This part holds the magnetic sensor by which a robot follows tape on the floor. The sensor is a bar 180 mm long, 24 mm deep and 18 mm high, weighing 150 g, with its underside nominally 30 mm above the floor; it must be adjustable by at least 5 mm up and down to suit the tape. Two M4 threads in its top lie 83 mm each side of the centreline. Behind it stands an upright steel bulkhead, 23 mm from the sensor's middle, with two M4 threads also 83 mm each side and 85 mm above the floor. Nothing added near the sensor may disturb the tape's field. Expect mop water and small shocks. The yearly need is 20.

The tape's field rules out steel, so I choose aluminium 5052, 1.9 mm thick, which also stands mop water uncoated. The sensor's top and the bulkhead's face are square to each other, so a plain angle with one bend joins them. It is laser cut and tumbled.

Height is set at the bulkhead. Two upright slots, 18 mm long and 4.5 mm wide, let an M4 screw move 7 mm each way from the middle, so the sensor can sit from 23 to 37 mm above the floor. The upright leg is 53 mm high, which leaves 7 mm of metal over the slots.

The foot is 34 mm deep and covers nearly the whole sensor. At 184 mm the angle is slightly longer than the sensor, and its screws stand 9 mm in from the ends. The load is only 1.5 N, so stiffness in handling matters more than strength.

The model, in CadQuery:

```python
"""Guide bracket. Aluminium, so that it leaves the tape's field alone; the slots set the sensor's height.
The origin lies on the centreline, at the bulkhead's face and level with the sensor's top, nominally 48 mm above the floor; z points up, and the sensor lies toward -y."""

import cadquery as cq

T_TRAY = 1.9
CLEAR = {3: 3.4, 4: 4.5, 5: 5.5, 6: 6.6, 8: 9}             # ISO 273 medium
SIDES = (-1, 1)
STEP_Y = -45
GUIDE_Y, GUIDE_Z, GUIDE_SIZE, GUIDE_SCREW_X, GUIDE_SCREW_Z = -68, 30, (180, 24, 18), 83, 85

foot = GUIDE_Z + GUIDE_SIZE[2]
top = GUIDE_SCREW_Z - foot + 16

bracket = (
    cq.Workplane("YZ")
    .polyline([(-34, 0), (0, 0), (0, top), (-T_TRAY, top), (-T_TRAY, T_TRAY), (-34, T_TRAY)])
    .close()
    .extrude(GUIDE_SIZE[0] / 2 + 2, both=True)
    .edges(cq.selectors.NearestToPointSelector((0, -T_TRAY, T_TRAY)))
    .fillet(T_TRAY)
    .edges("|X and >Y and <Z")
    .fillet(2 * T_TRAY)
)

holes = (
    cq.Workplane("XY")
    .pushPoints([(s * GUIDE_SCREW_X, GUIDE_Y - STEP_Y) for s in SIDES])
    .circle(CLEAR[4] / 2)
    .extrude(3, both=True)
)
slots = (
    cq.Workplane("XZ")
    .pushPoints([(s * GUIDE_SCREW_X, GUIDE_SCREW_Z - foot) for s in SIDES])
    .slot2D(18, CLEAR[4], 90)
    .extrude(3, both=True)
)

result = bracket.cut(holes).cut(slots)
```
